Cooling water enters and leaves the sections of a live induction coil through rubber hoses. Design the stub that joins a hose to the coil.

The coil is a copper tube, 30 mm square with 4 mm walls, bent to an outside radius of 470. Its outer wall has a 20 hole, and behind it a 22 square waterway that must stay clear. The joint is made by torch before the coil is taped.

The hose is 25 inside and 36 outside. It wants about 40 of grip, and is held by a double-wire clip 12 wide. Keep the hose's end some 20 off the coil.

Each stub passes 1.5 l/s of softened water at 3 bar, up to 52 °C; the test is at 4.5 bar. It stands at the coil's voltage, up to 2400 V, so a hose that slips off is serious. Six per furnace, 360 a year.

At 4.5 bar the water pushes the hose off with 0.45 MPa × 491 mm² = 221 N, so the clip needs something to sit behind. Near the tip a bead stands 0.7 proud of the 25 outside, with a steep back. In front of it the stub tapers to 24, so the hose slides on.

It is turned from stainless steel 304L bar and left bright for silver brazing. That takes flux, washed off afterwards inside and out, and a silver solder with nickel and no phosphorus: without nickel the joint can come loose from the steel in water, and phosphorus makes it brittle. So little stainless beside so much copper makes only a weak couple.

The spigot is 19.9 across, which leaves a thin gap for solder in the 20 hole. It is 4 long, like the wall, so it doesn't stand in the waterway. The shoulder above it sets the depth.

The bore is 16, which leaves nearly 2 of wall in the spigot; 1.5 l/s passes at 7.5 m/s. The stub stands 62 out: 20 bare and 42 under the hose.

That speed is three times the 2.5 m/s or so that copper bears for long in water. A stub of the coil's own metal would make no couple, but it would wear from within and could come to leak at a live coil; to slow the water enough, its bore would have to be 28, wider than the hole. Stainless bears the speed. The jet from a supply stub also strikes the far wall of the coil's waterway; look in there for wear whenever the hose is off.

The model, in build123d:

```python
"""Coil nipple, of stainless steel 304L: the water in its bore is too fast for copper."""

from build123d import *

COIL_TUBE = (30, 30, 4, 0)
TAP_HOLE = 20
TAP_L = 62
HOSE_25 = (25, 36)


def turned(outline):
    """A piece of the lathe from its half section (radius, z)."""
    with BuildPart() as piece:
        with BuildSketch(Plane.XZ):
            Polygon(*outline, align=None)
        revolve(axis=Axis.Z)
    return piece.part


spigot = TAP_HOLE - 0.1
deep = COIL_TUBE[2]
length = TAP_L

r, bore = HOSE_25[0] / 2, TAP_HOLE / 2 - 2

result = turned([(bore, -deep), (spigot / 2, -deep), (spigot / 2, 0), (r, 0), (r, length - 9), (r + 0.7, length - 8), (r - 0.5, length), (bore, length)])
```
